- Holds the fitting where welding wire leaves its spool and enters a conduit, on a robot's turret.
- It sits on the top edge of a 10 mm steel post. The edge is flat, 76 mm long, and slopes down 12° to the rear.
- Datum: front end of that edge, on the post's turret side. X runs rearward along the edge, Y outward over the spool. The post fills X 0 to 76, Y 0 to 10.
- The fitting has an M12 thread, a 20 mm shoulder and a nut 18 mm across flats. Its axis stands square to the sloping edge at X 96, Y 72, near the spool's middle plane.
- The fitting's thread is 21 mm long below its shoulder.
- Load: 100 N at the fitting if the conduit snags.
- Indoors, with dust and spatter.
- 300 a year. It never has to come off the post.

A flat plate can lie on the sloping edge, and the slope then sets the fitting's angle without a bend. S235 welds readily to the steel post. The blank is laser-cut from 5 mm sheet, tumbled, and painted with the post after welding.

The fitting stands 62 mm out from the post's outer face and 20 mm behind the post's rear end. A snag of 100 N gives 6,200 N·mm, and the rear of the edge takes most of it. Spread at 45° from the fitting, the load reaches only the last 42 mm of the post. There it gives about 35 MPa in bending, against a yield strength of 235 MPa.

The plate is 146 × 100 mm. It overhangs the post by 8 mm on the turret side and 6 mm in front, which leaves a ledge for fillet welds. The 13.5 mm hole clears the M12 thread and has 13 mm of metal to the nearest edge, so shoulder and nut bear fully. The outer front corner carries nothing and is cut off at a slant. The free corners there and at the rear are rounded to 10 mm, since hands and hoses pass them.

The part in FreeCAD (millimetres):

```python
"""Conduit tab.

x counts from the plate's front edge, 6 mm in front of the brief's datum; y is the brief's Y.
z points down: the face at z = 5 lies on the post's edge, and the fitting's shoulder on the face at z = 0."""

import FreeCAD as App
import Part
from FreeCAD import Vector

CLEARANCE = {3: 3.4, 4: 4.5, 5: 5.5, 6: 6.6, 8: 9, 10: 11, 12: 13.5, 16: 18}
TAB = (146, 92, 5)
CONDUIT_AT = (102, 72)


def plate(corners, t):
    """A plate on z = 0 whose outline has the corners (u, v, r), each rounded to its radius r."""
    points = [Vector(u, v, 0) for u, v, r in corners]
    solid = Part.Face(Part.makePolygon(points + points[:1])).extrude(Vector(0, 0, t))
    for u, v, r in corners:
        middle = Vector(u, v, t / 2)
        solid = solid.makeFillet(r, [e for e in solid.Edges if (e.CenterOfMass - middle).Length < 0.001])
    return solid


tab = plate([(0, -8, 3), (TAB[0], -8, 10), (TAB[0], TAB[1], 10), (70, TAB[1], 10), (0, 24, 10)], TAB[2])
tab = tab.cut(Part.makeCylinder(CLEARANCE[12] / 2, TAB[2] + 2, Vector(*CONDUIT_AT, -1)))

result = tab
Part.show(result)
```
